Under our vacuum valve the stem's bore comes out through a flat and has to be closed. With the stem's axis on that flat as datum:

- the bore is 16 mm, flared to 17.2 at the mouth;
- the flat measures 46.6 mm across the pipe and 35 along it, narrowing to 33 at its two ends;
- two M5 threads, 11 deep, lie 15.5 either side of the axis, across the pipe;
- the seal in stock is an 18 × 2 O-ring, to be squeezed 20 to 28%.

High vacuum stands inside and room air outside, so the air presses the part on with about 40 N. Nothing moves. The joint is opened when the valve is overhauled and must seal again without careful torque. The line is baked at 150 °C. Screw heads should not stick out below, as fitters set valves down on them. Quantity: 400 per year.

Sealing without careful torque means a metal stop. The block bears flat on the body, and the groove's depth alone sets the squeeze: 1.5 mm for a 2 mm cord gives 25%.

Vacuum pulls the O-ring inward, so the groove's inner wall is 18 mm across and supports it. The groove is 2.7 mm wide, so the rubber fills about 78% of it and has room to swell in baking.

The block is milled from 304 flat bar, 43 × 30 × 12.5 mm, which fits inside the flat. Seal face and groove are cut in one set-up, so the groove's floor is parallel to the face.

Counterbores 9.5 mm wide and 5.5 mm deep sink the M5 cap heads and leave 7 mm under them. The screw holes stay about 1 mm outside the groove, on its air side, so the screws need no seal.

CAD program (build123d, mm):

```python
"""Bottom block, the way up it is fitted. The stem's axis is z and x runs across the pipe; z = 0 is the underside, and the body's flat lies at z = BLOCK_H."""

from build123d import *

M5_CLEAR = 5.5
BLOCK_L, BLOCK_W, BLOCK_H, BLOCK_CORNER = 43, 30, 12.5, 0.7
BLOCK_PITCH, BLOCK_SINK_D, BLOCK_SINK = 31, 9.5, 5.5
BLOCK_SEAL, BLOCK_GROOVE_W, BLOCK_GROOVE_DEEP = (18, 2), 2.7, 1.5  # 25% squeeze
UP = (Align.CENTER, Align.CENTER, Align.MIN)


def pair(pitch):
    return [(-pitch / 2, 0), (pitch / 2, 0)]


with BuildPart() as block:
    Box(BLOCK_L, BLOCK_W, BLOCK_H, align=UP)
    chamfer(block.edges().filter_by(Axis.Z), BLOCK_CORNER)
    with BuildSketch(Plane.XY.offset(BLOCK_H)):
        Circle(BLOCK_SEAL[0] / 2 + BLOCK_GROOVE_W)
        Circle(BLOCK_SEAL[0] / 2, mode=Mode.SUBTRACT)
    extrude(amount=-BLOCK_GROOVE_DEEP, mode=Mode.SUBTRACT)
    with Locations(Rot(180, 0, 0)), Locations(*pair(BLOCK_PITCH)):
        CounterBoreHole(M5_CLEAR / 2, BLOCK_SINK_D / 2, BLOCK_SINK)

result = block.part
```
